A driverless cart carries a robot arm at its tail, so its nose must be heavy. This wall stands across the nose, braces the two front posts, props the deck's front and shields the battery behind it. It should weigh at least 14 kg. The posts' inner faces are 440 mm apart, and the deck's underside is 239 mm above the chassis plate. Fore and aft there are 30 mm between the front panel and the battery. The panel spans the whole opening, from 98 to 167.5 mm above the plate. Two camera cables pass through at 67 mm above the plate, 185 mm to either side of the middle, and a stop button's cable at 173 mm up, 195 mm to the right as seen from the front; their plugs are up to 16 mm across. The deck can put 1,000 N on the top edge. Sixty are needed a year, for dry indoor use.

Weight, not strength, sets the thickness. A steel plate that fills the 440 x 239 mm opening weighs 0.83 kg for each millimetre, so 14 kg needs 17 mm. I take 20 mm plate, which comes to about 16 kg and leaves 10 mm in front of the battery.

One S235 plate then does every job: welded to posts and chassis plate it braces the nose, its top edge props the deck, and it stands between a collision and the battery. Thin sheet with separate ballast would need more pieces and more fixings.

The outline and the three cable holes are laser-cut in one go. The holes are 20 mm, so a 16 mm plug passes each with 2 mm all round. The stop button's hole is centred 179 mm above the chassis plate, 6 mm higher than its cable. Centred on the cable, it would lose its lowest 4.5 mm behind the front panel and keep 15.5 mm, 0.5 mm too little for the plug. At 179 mm it clears the panel by 1.5 mm, and the cable still passes it at 173 mm. The nearest hole leaves 15 mm of plate to the post.

The model, in FreeCAD:

```python
"""Front wall. Heights (z) count from the floor, with the chassis plate's top at 108; x and y count from the cart's middle, with the front at -y."""

import FreeCAD as App
import Part
from FreeCAD import Vector

DECK_Z = 347
CORE_X = 260
CORE_Y = 356
PLATE_Z = 100
PLATE_T = 8
TUBE = 40
PLATE_TOP = PLATE_Z + PLATE_T
WALL_T = 20
WALL_HOLE = 20
WALL_HOLE_AT = (185, 175)
STOP_HOLE_AT = (195, 287)  # 6 above its cable, so the hole clears the front panel, which ends at 275.5
Y = Vector(0, 1, 0)


def both_sides(points):
    """An outline from its half at +x."""
    return [*points, *((-x, y) for x, y in points[::-1])]


def make_front_wall():
    """It braces the front posts, carries the deck's front and shields the battery. The cables of the depth cameras and the stop button pass its holes."""
    wall = Part.makeBox(2 * (CORE_X - TUBE), WALL_T, DECK_Z - PLATE_TOP, Vector(TUBE - CORE_X, -CORE_Y, PLATE_TOP))
    holes = [
        Part.makeCylinder(WALL_HOLE / 2, WALL_T, Vector(x, -CORE_Y, z), Y)
        for x, z in (*both_sides([WALL_HOLE_AT]), STOP_HOLE_AT)
    ]
    return wall.cut(holes)


result = make_front_wall()
Part.show(result)
```
